People need a handhold in each steel side wall of a switchboard circuit breaker. The same part should serve left and right, so 4,000 are needed a year.

- The wall is 3 mm thick before it is painted, and has an opening 114 mm wide and 43 high.
- Four gloved fingers, about 100 mm across, must fit and lift without touching a sheet edge.
- Two handholds may have to carry the complete breaker: 115 x 9.81/2 = 564 N on each, upward.
- An insulating barrier hangs 40.5 mm behind the wall's outer face. On the outside, screw washers start 41 mm above the opening's middle.
- Air should pass through to the inside, but no 12 mm test finger.
- It is fitted from outside, without tools, and mustn't fall out.
- It sits near arc chutes, so it must be flame retardant.

A closed pocket with a flange covers the cut edges and keeps hands out of the breaker. At 4,000 a year it is injection moulded in flame-retardant PC-ABS, with walls of about 2.2 mm.

- The pocket's mouth is 109 x 38 mm. It is 38 mm deep at the top, where the fingers lift, and 24 mm at the bottom. Its back stays 2.8 mm short of the barrier.
- The pocket fills the opening to within 0.3 mm a side, so the lift goes straight into the sheet's upper edge: 564/(102 x 3) = 1.8 MPa. Paint on the opening's edges takes about 0.08 mm of that play, which leaves 0.3 - 0.08 = 0.22 mm a side for the moulding's tolerance. With 0.1 mm a side, only 0.1 - 0.08 = 0.02 mm would be left, less than that tolerance, and the pocket might jam.
- The flange, 138 x 56 mm, hides the opening all round.
- A barb above and one below, each 24 mm wide, snap 0.5 mm behind the sheet. The upper one also resists the tilt that comes from lifting behind the wall. Their locking faces stand 3.5 mm behind the flange, because the sheet can be 0.2 mm over its nominal thickness and carries about 0.08 mm of paint on each face: 3 + 0.2 + 2 x 0.08 = 3.36 mm. With exactly 3 mm for the sheet, the barbs wouldn't catch, and only friction would hold the part.
- Two slots of 30 x 6 mm in the back let air through and stop a finger.

The part in FreeCAD (millimetres):

```python
"""Grip. A lifting pocket that is deepest under the fingers; its flange lies on x = 0."""

import FreeCAD as App
import Part
from FreeCAD import Vector
from math import radians, sqrt, tan

SIDES = (-1, 1)  # left and right, or below and above
SIDE_T = 3
GRIP_HOLE = (114, 43)
GRIP_FLANGE = (138, 56)
GRIP_DEPTH = (24, 38)
GRIP_WALL = 2.5
HOLE_PLAY = 0.3  # a side, for the moulding's tolerance and the paint on the opening's edges
SHEET_PLAY = 0.5  # behind the flange, for the sheet's tolerance and its paint


def pad(x, y, z, width, height, r):
    """A rounded rectangle round (y, z), as a wire in the plane at x."""
    arcs = []
    for i, j in ((1, 1), (-1, 1), (-1, -1), (1, -1)):
        centre = Vector(x, y + i * (width / 2 - r), z + j * (height / 2 - r))
        start, end = centre + Vector(0, i * r, 0), centre + Vector(0, 0, j * r)
        if i * j < 0:
            start, end = end, start
        middle = centre + Vector(0, i, j) * (r * sqrt(0.5))
        arcs.append((start, middle, end))
    edges = []
    for arc, following in zip(arcs, arcs[1:] + arcs[:1]):
        edges.append(Part.Arc(*arc).toShape())
        edges.append(Part.LineSegment(arc[2], following[0]).toShape())
    return Part.Wire(edges)


def along_x(y, z, width, height, r, x0, x1, taper):
    """Extrudes a rounded rectangle in (y, z), which narrows towards x1."""
    d = abs(x1 - x0) * tan(radians(taper))
    return Part.makeLoft([pad(x0, y, z, width, height, r),
                          pad(x1, y, z, width - 2 * d, height - 2 * d, r - d)], True, True)


def along_y(points, y0, y1):
    """Extrudes a polygon in (x, z)."""
    corners = [Vector(x, y0, z) for x, z in points]
    return Part.Face(Part.makePolygon(corners + corners[:1])).extrude(Vector(0, y1 - y0, 0))


def rim_of(faces):
    """The edges that run round a patch of faces."""
    edges = [edge for face in faces for edge in face.Edges]
    return [edge for edge in edges if sum(edge.isSame(other) for other in edges) == 1]


(w, h), (low, top) = GRIP_HOLE, GRIP_DEPTH


def pocket(inset, mouth):
    block = along_x(0, 0, w - 2 * inset, h - 2 * inset, 6 - inset, mouth, -top - 1, 1)
    behind = along_y([(inset - low, -h / 2), (inset - top, h / 8), (inset - top, h / 2),
                      (-2 * top, h / 2), (-2 * top, -h / 2)], -w, w)
    bend = Vector(inset - top, 0, h / 8)
    behind = behind.makeFillet(12 - inset, [e for e in behind.Edges if (e.CenterOfMass - bend).Length < 1e-4])
    block = block.cut(behind)
    back = [face for face in block.Faces if face.BoundBox.XMax < -low / 2]
    return block.makeFillet(4.5 - inset, rim_of(back))


p = along_x(0, 0, *GRIP_FLANGE, 4, 0, GRIP_WALL, 5)
p = p.fuse(pocket(HOLE_PLAY, 0)).removeSplitter()
for s in SIDES:  # barbs behind the sheet
    barb = along_y([(-SIDE_T - SHEET_PLAY, s * (h / 2 - 1)), (-SIDE_T - SHEET_PLAY, s * (h / 2 + 0.5)),
                    (-7, s * (h / 2 - 0.5)), (-7, s * (h / 2 - 1))], -12, 12)
    p = p.fuse(barb).removeSplitter()
p = p.cut(pocket(GRIP_WALL, GRIP_WALL))
for s in SIDES:  # vents at the top of its back
    p = p.cut(along_x(s * 28, h / 4 + 1, 30, 6, 1, GRIP_WALL - top, -top, 2))
p = p.removeSplitter()
front = max(p.Faces, key=lambda face: face.CenterOfMass.x)
p = p.makeFillet(1.2, front.Edges)

result = p
Part.show(result)
```
